- Job: closes the front of a crawler's hull, from the belly up to the deck, against gravel and splashes.
- Datum: the hull's middle at floor level; x forward, z up.
- Belly: 3 mm steel sheet, underside at z = 160, ending at x = 520. It turns up into the side walls with a 3 mm inner radius.
- Side walls: 3 mm steel, inner faces 874 mm apart. From the end of the belly's bends, at x = 520, their lower edge runs on at z = 166 to x = 544. From there their front edge rises straight to x = 892, z = 248, then goes vertically up.
- Deck: its underside is at z = 487. At the front a 3 mm lip hangs from it down to z = 468, with its inner face at x = 892. The deck is lowered on later and must not catch on this part.
- Loads: stones and light bumps; the arm's weight goes into the side walls.
- Quantity: 30 a year.

The opening has a sloping part and an upright part. One sheet with one bend closes both and leaves no seam at the corner that meets the gravel. I use 3 mm S235, like the sheets round it, so that the welds join equal thicknesses. It is laser-cut and bent by 76.7° with a 3 mm inner radius.

The plate is 874 mm wide right down to the belly and fits between the walls, with its outer face on their front edge. The belly's bends end at x = 520, where the plate begins, so an end 3 mm narrower on each side would leave a slot 3 mm wide and 30 mm long open in each corner. The weld fills the wedge that is left under each wall, at most 3 mm high and 12 mm long. The upright part ends at z = 483, which leaves 4 mm under the deck. Its outer face stands at x = 891, 1 mm behind the deck's lip; at x = 892 it would have no play, and the lip could catch on it. The same goes for the walls' upright front edges, so I ask the walls' designer to set them back by 1 mm too, with their corner at x = 891, z = 248. The welds between plate and walls are ground flush from z = 468 up. The blank is about 612 × 874 mm and weighs 12.6 kg, so one person can hold it in place for tacking.

The part in CadQuery (millimetres):

```python
"""Nose plate."""

import math
import cadquery as cq

HULL_FRONT = 895
DECK_Z = 490
HULL_T = 3
TUB_HALF = 440
BELLY_Z, BELLY_FRONT, NOSE_Z = 160, 520, 248
LIP_PLAY = 1  # between the deck's lip and the upright front of plate and walls, whose welds are ground flush there

TUB_IN, TUB_TOP, TUB_FRONT = TUB_HALF - HULL_T, DECK_Z - HULL_T, HULL_FRONT - HULL_T - LIP_PLAY
NOSE_SLOPE = math.degrees(math.atan2(NOSE_Z - BELLY_Z, TUB_FRONT - BELLY_FRONT))


def make_nose_plate():
    t, turn = HULL_T, 90 - NOSE_SLOPE
    along, up = math.cos(math.radians(NOSE_SLOPE)), math.sin(math.radians(NOSE_SLOPE))
    x, z = BELLY_FRONT + 0.8 * along, BELLY_Z + 0.8 * up
    outer = (TUB_FRONT, NOSE_Z)
    inner = (TUB_FRONT - t, NOSE_Z + t * math.tan(math.radians(turn / 2)))
    top = TUB_TOP - 4
    return (
        cq.Workplane("XZ")
        .polyline([(x, z), outer, (TUB_FRONT, top), (TUB_FRONT - t, top), inner, (x - t * up, z + t * along)])
        .close()
        .extrude(TUB_IN, both=True)
        # the bend, inside and outside
        .edges("|Y")
        .edges(cq.selectors.NearestToPointSelector((inner[0], 0, inner[1])))
        .fillet(t)
        .edges("|Y")
        .edges(cq.selectors.NearestToPointSelector((outer[0], 0, outer[1])))
        .fillet(2 * t)
    )


result = make_nose_plate()
```
